A safety relay has to stay put on the floor plate of a mobile robot. It is a 22.5 mm wide housing for top-hat rail EN 60715 TH 35, 124 mm tall and 86 mm deep, 180 g. To fit under the deck, 59 mm above the plate, it lies on its side directly on the plate, so its rail has to stand upright behind it. Its hooks leave a gap of 31 mm and reach 6 mm behind the rail's front face.

The plate is 8 mm thick and has two M4 threads, 50 mm apart, 12 mm behind the rail's front face and centred on it. In front of them it has an opening, 100 mm from front to back and 150 mm across, which ends 1 mm in front of the rail's front face. So only the rearmost 7 mm of the housing's depth lie on the plate, and the rest juts out over the opening. The relay must not hop off when the robot crosses a door strip, and we want to lift relay and holder out together from above. One per robot, 40 a year.

Ordinary rail would let the relay slide sideways along it, and here sideways is up. So I print a short upright stub of rail with a roof on it, sintered in PA12 as one piece.

The stub has the TH 35 profile: 35 mm over its 1 mm flanges and 27 mm behind them. It is solid further back. It stands 22.65 mm high, 0.15 mm more than the relay's width, and there a 4 mm roof reaches 20 mm forward over the housing. The relay rests on the floor plate by its rearmost 7 mm only, so the thin flanges must keep it from tipping into the opening. Its 1.8 N act at mid-depth, 36 mm beyond the plate's edge: 64 N mm. With some 20 mm of height to work on, the hooks pull at the flanges with 3.2 N, 1.6 N each. Taken 3 mm from the root by only the top 5 mm of a flange, that is 1.6 x 3 / (5 x 1² / 6) = 6 MPa, and 29 MPa in a jolt of 5 g. PA12 breaks at about 45 MPa, so the flanges hold.

A 4 mm foot spreads to 62 mm for the two M4 screws. It starts 7 mm behind the rail's face, 1 mm clear of the hooks. The relay is slid onto the stub first. Then both go in from above, and the screws stay within reach on either side of the roof.

The part in CadQuery (millimetres):

```python
"""Relay holder."""

import cadquery as cq

CLEAR = {2: 2.4, 3: 3.4, 4: 4.5, 5: 5.5, 6: 6.6}
SAFETY_RELAY = (86, 124, 22.5)
HAT_RAIL, HAT_PLAY, RELAY_HOOKS = (35, 27, 7.5, 1), 0.15, (31, 6)  # EN 60715 TH 35: over the flanges, over the hat, depth, flange; gap and depth of the relay's hooks
RELAY_FOOT_T, RELAY_SCREWS = 4, [(12, -25), (12, 25)]


def both_sides(half):
    return [*half, *[(x, -y) for x, y in reversed(half)]]


def make_relay_holder():
    """An upright stub of top-hat rail; its roof keeps the safety relay on it."""
    wide, hat, deep, flange = HAT_RAIL
    high, back = SAFETY_RELAY[2] + HAT_PLAY, RELAY_SCREWS[0][0] + 5
    rail = (
        cq.Workplane("XY")
        .polyline(both_sides([(0, wide / 2), (flange, wide / 2), (flange, hat / 2), (deep, hat / 2), (deep, wide / 2), (back, wide / 2)]))
        .close()
        .extrude(high)
        .edges("|Z")
        .edges(cq.selectors.BoxSelector((0, -hat / 2 - 1, 0), (deep + 1, hat / 2 + 1, high)))
        .fillet(1)
    )

    front = RELAY_HOOKS[1] + 1
    foot = (
        cq.Workplane("XY")
        .box(back - front, 2 * (RELAY_SCREWS[1][1] + 6), RELAY_FOOT_T, centered=(False, True, False))
        .translate((front, 0, 0))
        .edges("|Z")
        .fillet(2)
        .faces(">Z")
        .workplane(origin=(0, 0, 0))
        .pushPoints(RELAY_SCREWS)
        .hole(CLEAR[4])
    )

    roof = (
        cq.Workplane("XY")
        .box(back + 20, wide, RELAY_FOOT_T, centered=(False, True, False))
        .translate((-20, 0, high))
        .edges("|Z and <X")
        .fillet(4)
    )
    return rail.union(foot).union(roof)


result = make_relay_holder()
```
